This is the housing of a robot's pan-tilt head. It turns about a vertical pan axis and carries a level shaft with a camera enclosure at each end. Origin: on the pan axis, at the shaft's height; x forward, y along the shaft.

- Pan hub: 92 mm spigot on the pan axis, face at z -97, flange 112 mm, six M4 on a 103 mm circle, the first at 30°.
- Shaft caps: the same spigot and circle about x -22, faces at y ±84, the first screw straight down.
- Lid: rim at z 65; M4 at x -22 ±42, y ±78.
- Board bracket: M3 at x 41, y 42 and -58, seat at z 60.
- Breather: 4 mm hole in the floor, x -48, y 44.
- Drives and circuit board inside need x -74 to 54.
- Camera enclosures pass at y ±94.
- 240 N on either shaft bearing; rain.
- 100 a year.

Milled from solid, this box would start as more than 9 kg of metal and end mostly as chips. A die-casting tool can't pay at 100 a year. I sand-cast it in A356 round a core that also opens the three large bores.

The sides are 5 mm thick and the floor 6 mm, with 1° of draft, 24 mm corners and an 18 mm radius round the bottom, so the metal flows and the box stays stiff. Above the 13 mm radius round its floor the room runs from x -79 to 55, enough for the drives and the board.

Only what mates is machined: two side pads, 118 mm wide, a round boss standing 3 mm below the floor, and the rim. The pads bring the cap faces out to ±84 while the walls stay further in. The 92 mm bores are finished with a lead-in for a sealing ring. Two lugs for the board bracket are cast in, 5 mm below the rim; one is widened to fill its corner.

CAD program (CadQuery, mm):

```python
"""Head body. Here z = 0 is the ground under the robot, 758 mm below the shaft; x and y are the brief's."""

import math
import cadquery as cq

TILT_BACK = 22
TILT_Z = 758
CAST_DRAFT = 1
CAST_FILLET = 2.5
BODY_X, BODY_L, BODY_W, BODY_LOW, BODY_TOP, BODY_CORNER, BODY_EDGE, BODY_WALL = -12, 144, 150, 664, TILT_Z + 65, 24, 18, 5
PAD_D = 118
PAD_Y = 84
PAD_Z = 661
CAP_FLANGE_D = 112
CAP_PILOT = 92
CAP_INNER_Y = 68
HEAD_BOARD_AT = (-8, BODY_TOP - 55)
BREATHER_AT = (-48, 44)
LUG_X = 41
LUG_Y = 50
LUG_W = 12
LUG_TOP = BODY_TOP - 5
PITCH = {3: 0.5, 4: 0.7}
LEAD_IN = 0.5
FLANGE_CIRCLE = 103
BOARD_BRACKET_SCREWS = [(LUG_X, HEAD_BOARD_AT[0] + LUG_Y), (LUG_X, HEAD_BOARD_AT[0] - LUG_Y)]


def tan(degrees):
    return math.tan(math.radians(degrees))


def rounded(length, width, radius):
    return cq.Sketch().rect(length, width).vertices().fillet(radius)


def tapped(body, places, d, depth):
    """Blind threads, with the drilled hole that goes on beneath them."""
    body = body.cut(places.circle(d / 2).extrude(-depth))
    drill = round(d - PITCH[d], 1)
    return body.cut(places.circle(drill / 2).extrude(-depth - math.ceil(3 * PITCH[d])))


def seat(body, at, into, d, depth):
    """A bore for a bearing, seal or spigot, with a lead-in."""
    at, into = cq.Vector(*at), cq.Vector(*into)
    body = body.cut(cq.Workplane(obj=cq.Solid.makeCylinder(d / 2, depth, at, into)))
    return body.cut(cq.Workplane(obj=cq.Solid.makeCone(d / 2 + LEAD_IN, d / 2, LEAD_IN, at, into)))


def body_outside():
    """The head's body, with its three pads."""
    lean = tan(CAST_DRAFT)
    pad_low = TILT_Z - PAD_D / 2
    low, high = PAD_D / 2 + lean * (pad_low - TILT_Z), PAD_D / 2 + lean * (BODY_TOP - TILT_Z)
    pad = [
        (-TILT_BACK - low, pad_low),
        (-TILT_BACK + low, pad_low),
        (-TILT_BACK + high, BODY_TOP),
        (-TILT_BACK - high, BODY_TOP),
    ]
    body = (
        cq.Workplane("XY", origin=(BODY_X, 0, BODY_LOW))
        .placeSketch(rounded(BODY_L, BODY_W, BODY_CORNER))
        .extrude(BODY_TOP - BODY_LOW, taper=-CAST_DRAFT)
        .faces("<Z").edges().fillet(BODY_EDGE)
    )

    # side pads, filleted where they meet the body
    side_pads = (
        cq.Workplane("XZ", origin=(0, PAD_Y, 0))
        .placeSketch(cq.Sketch().polygon(pad + pad[:1]).vertices("<Y").fillet(PAD_D / 2 - 0.5))
        .extrude(2 * PAD_Y)
    )
    body = (
        body.union(side_pads)
        .edges("not |Y")
        .filter(
            lambda e: e.BoundingBox().zmin > pad_low - 1
            and e.Center().z < BODY_TOP - 1
            and abs(e.Center().y) < PAD_Y - 1
        )
        .fillet(CAST_FILLET)
    )

    # round pad underneath
    radius = CAP_FLANGE_D / 2 + 1
    low_pad = cq.Solid.makeCone(radius, radius + 14 * lean, 14, cq.Vector(0, 0, PAD_Z), cq.Vector(0, 0, 1))
    return (
        body.union(cq.Workplane(obj=low_pad))
        .edges()
        .filter(
            lambda e: e.BoundingBox().zmin > BODY_LOW - 1
            and all(math.hypot(p.x, p.y) < radius + 0.5 for p in (e.startPoint(), e.endPoint()))
        )
        .fillet(CAST_FILLET)
    )


def body_room():
    floor = BODY_LOW + BODY_WALL + 1
    room = (
        cq.Workplane("XY", origin=(BODY_X, 0, floor))
        .placeSketch(rounded(BODY_L - 2 * BODY_WALL, BODY_W - 2 * BODY_WALL, BODY_CORNER - BODY_WALL))
        .extrude(BODY_TOP - floor, taper=-CAST_DRAFT)
        .faces("<Z").edges().fillet(BODY_EDGE - BODY_WALL)
    )
    lug = [
        (LUG_X - LUG_W / 2, LUG_TOP),
        (LUG_X - LUG_W / 2, LUG_TOP - 11),
        (BODY_L / 2, LUG_TOP - 22),
        (BODY_L / 2, LUG_TOP),
    ]
    profile = cq.Sketch().polygon(lug + lug[:1]).vertices("<X").fillet(2)
    # two lugs for the board's bracket; the wider one fills a corner
    for (_, y), rim, width in zip(BOARD_BRACKET_SCREWS, (LUG_W / 2, 4), (LUG_W, 3 * LUG_W)):
        room = room.cut(cq.Workplane("XZ", origin=(0, y + rim, 0)).placeSketch(profile).extrude(width))

    # fillets where the lugs grow out of the walls
    wall_x, wall_y = BODY_X + BODY_L / 2 - BODY_WALL + 1, BODY_W / 2 - BODY_WALL + 1
    return (
        room.edges()
        .filter(
            lambda e: e.BoundingBox().zmin > LUG_TOP - 22
            and e.Center().z < LUG_TOP - 1
            and all(p.x > wall_x or p.y < -wall_y for p in (e.startPoint(), e.endPoint()))
        )
        .fillet(2)
    )


body = body_outside().cut(body_room())

# pan hub
body = seat(body, (0, 0, PAD_Z), (0, 0, 1), CAP_PILOT, 12)
body = body.cut(
    cq.Workplane("XY", origin=(0, 0, PAD_Z)).polarArray(FLANGE_CIRCLE / 2, 30, 360, 6).circle(4 / 2).extrude(12)
)

# tilt caps
for side in (1, -1):
    at = (-TILT_BACK, side * PAD_Y, TILT_Z)
    body = seat(body, at, (0, -side, 0), CAP_PILOT, PAD_Y - CAP_INNER_Y)
    body = body.cut(
        cq.Workplane("XZ", origin=at)
        .polarArray(FLANGE_CIRCLE / 2, 30, 360, 6)
        .circle(4 / 2)
        .extrude(side * (PAD_Y - CAP_INNER_Y))
    )

# breather
body = body.cut(cq.Workplane("XY", origin=(*BREATHER_AT, BODY_LOW)).circle(4 / 2).extrude(BODY_WALL + 1))

# screws of the lid and of the board's bracket
lid_screws = cq.Workplane("XY", origin=(-TILT_BACK, 0, BODY_TOP)).rarray(2 * 42, 2 * (PAD_Y - 6), 2, 2)
body = tapped(body, lid_screws, 4, 10)
bracket_screws = cq.Workplane("XY", origin=(0, 0, LUG_TOP)).pushPoints(BOARD_BRACKET_SCREWS)
body = tapped(body, bracket_screws, 3, 7)

result = body
```
